This gear passes torque on in a toy's overload clutch, and backs away along its shaft when the clutch slips. Heights are from the face of the nylon driving wheel.

- The driving wheel carries six ramps, 60° apart, from 2.8 to 5 mm radius. Each is 0.8 mm high with 45° flanks and a top 0.6 mm wide.
- The steel pin is 2.0 mm across. The gear must slide and turn on it freely.
- It drives a nylon wheel of 36 teeth, module 0.5, 20°, profile shift −0.3, at 12 mm centres, lying from 3.5 to 6.0 mm high. Ratio 3:1.
- A coil spring, 4.6 mm outside and 3.7 to 3.8 mm inside, pushes on its far end with up to 6 N.
- Slip torque is up to 32 N mm.
- The full mesh must remain while it slips.
- 200,000 a year, greased.

Two things share this piece: a disc that rides the ramps and a pinion of 12 teeth. The disc is 10 mm across, as wide as the ramps reach, and has six matching grooves that run out at its rim.

The driven wheel's tips come within 2.7 mm of the axis, so they overlap the disc. It is therefore only 2 mm thick. Lifted by 0.8 mm it reaches 2.8 mm, still 0.7 mm under the wheel. The teeth run from 2 to 7.7 mm, and lifted from 2.8 to 8.5, so the wheel stays fully in mesh.

The bore is 2.2 mm, which leaves 0.2 mm of play for sliding. The roots are 5.1 mm across and give the spring a full seat.

The grooves begin at 2.5 mm radius, 0.3 mm inside the ramps' square inner ends. The play lets the gear sit 0.1 mm off centre, so with grooves from 2.8 mm, just where the ramps begin, its face would overlap those ends by 0.1 mm, and after a slip it could hang there and not drop back in. From 2.5 mm, 0.2 mm is left there even off centre.

Acetal slides well on steel and runs against nylon on both sides. The piece is injection moulded, parted within the disc and gated between two grooves, off the sliding flanks.

The part in FreeCAD (millimetres):

```python
"""Ratchet pinion. It rides up the ramps, along its plain shaft and against its spring, when the legs are held."""

import math
import FreeCAD as App
import Part
from FreeCAD import Vector


def step_from(point, length, angle):
    return point[0] + length * math.cos(math.radians(angle)), point[1] + length * math.sin(math.radians(angle))


MODULE, SHIFT, BACKLASH = 0.5, 0.3, 0.12
SLOW_TEETH = 12
SHAFT_D = 2
RATCHET_R, RATCHET_DISC, RATCHET_T, RAMPS, RAMP_H = 5, 2, 7.7, 6, 0.8
GROOVE_START = 2.5  # the wheel's ramps begin at 2.8, and the gear can sit 0.1 off centre


def bore(d, z0, z1, lead=0.3):
    """A hole up to z1, d across behind the lead-in at its mouth z0."""
    edge = z0 + lead
    hole = Part.makeCylinder(d / 2, z1 - edge, Vector(0, 0, edge))
    return hole.fuse(Part.makeCone(d / 2 + lead, d / 2, lead, Vector(0, 0, z0)))


def teeth(count, shift, z0, z1):
    """An involute spur gear with a tooth on +x."""
    pitch = MODULE * count / 2
    base, root, tip = pitch * math.cos(math.radians(20)), pitch + MODULE * (shift - 1.2), pitch + MODULE * (shift + 0.9)
    thick = MODULE * (math.pi / 2 + 2 * shift * math.tan(math.radians(20))) - BACKLASH / 2

    def involute(r):
        angle = math.acos(min(base / r, 1))
        return math.tan(angle) - angle

    def spot(r, k, side):
        angle = 360 * k / count + side * math.degrees(thick / 2 / pitch + involute(pitch) - involute(r))
        return Vector(*step_from((0, 0), r, angle), z0)

    radii = (root, (max(base, root) + tip) / 2, tip)
    edges = []
    for k in range(count):
        edges += [
            Part.Arc(*(spot(r, k, -1) for r in radii)).toShape(),
            Part.LineSegment(spot(tip, k, -1), spot(tip, k, 1)).toShape(),
            Part.Arc(*(spot(r, k, 1) for r in radii[::-1])).toShape(),
            Part.LineSegment(spot(root, k, 1), spot(root, k + 1, -1)).toShape(),
        ]
    return Part.Face(Part.Wire(edges)).extrude(Vector(0, 0, z1 - z0))


def ramps(z, start, reach):
    """The overload ratchet's ramps, from start to reach, with flanks of 45 degrees."""
    points = [Vector(start, y, z + h) for y, h in ((-RAMP_H - 0.3, 0), (-0.3, RAMP_H), (0.3, RAMP_H), (RAMP_H + 0.3, 0))]
    ramp = Part.Face(Part.makePolygon(points + points[:1])).extrude(Vector(reach - start, 0, 0))
    return [ramp.rotated(Vector(0, 0, 0), Vector(0, 0, 1), 360 * k / RAMPS) for k in range(RAMPS)]


pinion = Part.makeCylinder(RATCHET_R, RATCHET_DISC)
pinion = pinion.fuse(teeth(SLOW_TEETH, SHIFT, RATCHET_DISC, RATCHET_T)).removeSplitter()
pinion = pinion.cut([*ramps(0, GROOVE_START, RATCHET_R + 1), bore(SHAFT_D + 0.2, 0, RATCHET_T)])

result = pinion.removeSplitter()
Part.show(result)
```
